A battery vehicle charges through copper pads on an acetal block on its flank. Behind each pad, one piece must bring the current to the cable lug inside the body.

- Current: 100 A, for long periods.
- Measured from the block's rear face: the pad's seat is 47 mm ahead, reached by a 16 mm hole.
- The block lies on a 6 mm painted steel wall with a 32 mm hole around the same axis. Neither this piece nor the 20 mm wide lug may touch the wall.
- An M8 × 80 screw runs through pad, piece and lug. The pad takes 8 mm of its length; lug, washer and nut take 11 mm.
- The joint must stay tight although acetal creeps.
- 300 a year, two per vehicle.

Acetal must not lie in the clamped stack, or the joint loosens as it creeps. So this is a copper sleeve that the screw clamps between pad and lug, metal to metal. Its shank is 47.1 mm long, 0.1 mm more than the hole, so the collar behind it stands clear of the block when cool. A screw force of 10 kN shortens the shank by 0.03 mm, which leaves a gap of 0.07 mm. Over the shank's length acetal grows 0.0044 mm per kelvin more than copper, so the collar touches once both are about 16 K warmer than at assembly. At 40 K it bears on the acetal with about 1.5 kN, against the 10 kN or more of a tightened M8 screw, so the joint stays tight even if the acetal then creeps.

The shank is 15.8 mm outside and 8.5 mm inside. That leaves 139 mm² of copper, or 0.7 A/mm² at 100 A, so it stays cool. The collar is 24 mm across, which gives the lug a broad face and keeps 4 mm from the edge of the wall's hole. It reaches 12 mm back, so the lug lies 6 mm clear of the steel. The total of 59 mm still leaves the nut its full thread.

All of it is round, so it is turned, drilled and parted from bar.

The part in CadQuery (millimetres):

```python
"""Contact sleeve."""

import cadquery as cq

CHARGE_BLOCK = (190, 60, 50)
CONTACT = (56, 36, 8)
CONTACT_SUNK = 3
SLEEVE_HOLE = 16
SLEEVE_COLLAR = (24, 12)
CONTACT_TOP = CHARGE_BLOCK[2] - CONTACT_SUNK + CONTACT[2]
SLEEVE_TOP = CONTACT_TOP - CONTACT[2]

result = (
    cq.Workplane("XY", origin=(0, 0, -SLEEVE_COLLAR[1]))
    .circle(SLEEVE_COLLAR[0] / 2)
    .extrude(SLEEVE_COLLAR[1] - 0.1)
    .faces(">Z")
    .workplane()
    .circle((SLEEVE_HOLE - 0.2) / 2)
    .extrude(SLEEVE_TOP + 0.1)
    .faces("<Z or >Z")
    .edges()
    .chamfer(0.5)
    .faces(">Z")
    .workplane()
    .hole(8.5)
)
```
